Each driven wheel of a 3 kg robot vacuum cleaner turns on a short axle at 88 rpm, with up to 15 N on the tyre and 0.3 N·m peak torque; 100,000 axles are needed a year. Measured outward from the back of the gearcase, two sintered bushes of 6.01 mm bore stand at 4.3 to 8.3 and 17 to 21 mm, an acetal gear with a 5.9 mm bore is pressed on between them at 8.5 to 13.3, and the wheel's hub begins at 21.7, with the tyre's middle at 26.5. The hub has a bore with two flats 4.88 mm apart, ends against a 1.8 mm floor at 30.5, and must come off with one M3 x 8 screw from outside.

The axle is turned from free-cutting steel bar, because it is a plain round part with a tapped end and 100,000 a year suits a bar lathe. Only the two flats need milling.

It is 5.96 mm in diameter and 26.3 mm long. That gives 0.05 mm of play in the bushes and 0.06 mm of press in the gear. Chamfers of 0.4 mm lead both ends in.

The press alone won't drive the wheel for long. New, the acetal grips the smooth steel with about 15 MPa, which at a friction of 0.15 carries 0.15 × 15 × π × 5.96² / 2 × 4.8 = 600 N·mm. In time it relaxes to about 40% of that, 0.24 N·m, and the peak is 0.3. So the axle has a straight knurl under the gear, from 9 to 13 mm, raised to 6.1 mm. Its 37 crests stand 0.07 mm out of the shaft and bite into the bore. At the peak their flanks press on the acetal with 300 / (37 × 0.07 × 4 × 3) = 10 MPa, and it yields at about 60. The same lathe rolls the knurl, and the gear goes on over the inner end.

Bending doesn't set the diameter. The tyre's load acts 7.5 mm from the middle of the outer bush, so the stress is 15 × 7.5 / 20.8 = 5.4 MPa. The screw sets it: with flats 4.8 mm apart and an M3 thread down the middle, 0.9 mm of steel is left on each side.

The flats run over the outer 8.8 mm and drive the hub. The thread is 8 mm deep; the screw uses 6.2 mm of it.

The part in FreeCAD (millimetres):

```python
"""Axle."""

import math
import FreeCAD as App
import Part
from FreeCAD import Vector

AXLE_D = 6
AXLE_FLATS = 4.8


def outline(points):
    """A polygon's face."""
    return Part.Face(Part.makePolygon(points + points[:1]))


def turn(profile):
    """Revolves a profile of (radius, height) about the Z axis."""
    face = outline([Vector(r, 0, z) for r, z in profile])
    return face.revolve(Vector(0, 0, 0), Vector(0, 0, 1), 360)


AXLE_ZS = (4.2, 21.7, 30.5)  # inner end, start of the flats, outer end
AXLE_R, AXLE_TAP = AXLE_D / 2 - 0.02, 8
KNURL_ZS, KNURL_D, KNURL_COUNT = (9, 13), 6.1, 37  # under the gear


def knurl():
    """A straight knurl: the roll raises its crests out of valleys as deep."""
    radii = KNURL_D / 2, 2 * AXLE_R - KNURL_D / 2
    ways = [math.pi * k / KNURL_COUNT for k in range(2 * KNURL_COUNT)]
    section = outline([Vector(radii[k % 2] * math.cos(way), radii[k % 2] * math.sin(way), KNURL_ZS[0]) for k, way in enumerate(ways)])
    return section.extrude(Vector(0, 0, KNURL_ZS[1] - KNURL_ZS[0]))


z0, flat, z1 = AXLE_ZS
axle = turn([
    (0, z0),
    (AXLE_R - 0.4, z0),
    (AXLE_R, z0 + 0.4),
    (AXLE_R, z1 - 0.4),
    (AXLE_R - 0.4, z1),
    (1.5, z1),
    (1.5, z1 - AXLE_TAP),
    (1.25, z1 - AXLE_TAP),
    (1.25, z1 - AXLE_TAP - 1.5),
    (0, z1 - AXLE_TAP - 2.25),
])
room = Part.makeCylinder(AXLE_D, KNURL_ZS[1] - KNURL_ZS[0], Vector(0, 0, KNURL_ZS[0]))
axle = axle.cut(room)  # the knurl takes this room
axle = axle.fuse(knurl()).removeSplitter()

side = Part.makeBox(AXLE_D - AXLE_FLATS / 2, 2 * AXLE_D, z1 - flat, Vector(AXLE_FLATS / 2, -AXLE_D, flat))
axle = axle.cut(side).cut(side.mirror(Vector(0, 0, 0), Vector(1, 0, 0)))

result = axle
Part.show(result)
```
